- Job: to stop a bolt from crushing the hollow steel arm that carries an ampoule lift. Each of the two arms needs one.
- Arm: square tube, 50 mm outside, 2.5 mm wall, with 1.5 mm radii in its inner corners. Its front end stays open.
- Bolt: M10, upright, through 11 mm holes in the top and bottom walls. It stands 22 mm from the open end and 12 mm to one side of the tube's middle.
- Load: if the ampoule jams, the joint must hold 1.8 kN sideways by friction. At a coefficient of 0.15 that takes 12 kN of clamping.
- The arm is already welded and coated when the part goes in.
- Room air. 24 a year.

Without support, 12 kN would bend the 2.5 mm walls inward and the clamping would fade. A tube around the bolt carries the force from wall to wall. It is drawn 45 mm long, exactly the arm's nominal inside height; any shorter, and the walls would bend before they touched it. But the sides of such a tube may be 0.5 mm over or under 50 mm, so a spacer of 45 mm could be too long to go in, or too short to support the walls. Each arm's inside height is therefore measured at the bolt holes, once the arm is coated, and its spacer faced to that height, at most 0.05 mm less, so that it just slides in.

The bolt's place limits the diameter. It stands 12 mm off the middle, and the flat of the wall ends 21 mm off, where the corner radius begins. That leaves 9 mm of radius, so 18 mm outside. With an 11 mm bore, the same as the arm's holes, the section is 159 mm² and the stress 12,000 / 159 = 75 MPa.

That holds for the corners as drawn, 4 mm outside and 1.5 mm inside. Such tube may have up to 6 mm outside, so 3.5 mm inside, and then the flat ends 19 mm off the middle and a plain spacer would jam in the corner. Each end therefore has a 2 mm bevel, filed on one side; the spacer goes in with its bevels toward the nearer side wall. They take 15 mm² from the end faces, which then bear 12,000 / 144 = 83 MPa.

The arm's end is open, so the spacer, once faced to its own arm, is simply pushed in and held by the bolt, with no welding on the coated arm. I turn it from drawn 304 tube, parted 2 mm over length and then faced to its arm. The bevels are filed last, as facing would take them off again. Stainless steel needs no coating, which would flake or settle under the clamped ends.

The part in build123d (millimetres):

```python
"""Arm spacer."""

from build123d import *

TUBE = 50
TUBE_WALL = 2.5
ARM_SPACER_D, ARM_SPACER_BORE, ARM_SPACER_L = 18, 11, TUBE - 2 * TUBE_WALL  # pushed into the arm's open end, where it takes the pull of the bolt; each is faced to its own arm
ARM_SPACER_BEVEL = 2  # on one side of each end, clears the corner radius of the arm's nearer side wall


def disc(d, z0, z1, mode=Mode.ADD):
    with Locations((0, 0, (z0 + z1) / 2)):
        Cylinder(d / 2, abs(z1 - z0), mode=mode)


bore = ARM_SPACER_BORE
d = ARM_SPACER_D
height = ARM_SPACER_L

with BuildPart() as ring:
    disc(d, 0, height)
    Hole(bore / 2)
    with Locations(*[Pos(0, d / 2 - ARM_SPACER_BEVEL, z) * Rot(a, 0, 0) for z, a in ((0, -135), (height, -45))]):  # bevels
        Box(d, d, d, align=(Align.CENTER, Align.CENTER, Align.MIN), mode=Mode.SUBTRACT)

result = ring.part
```
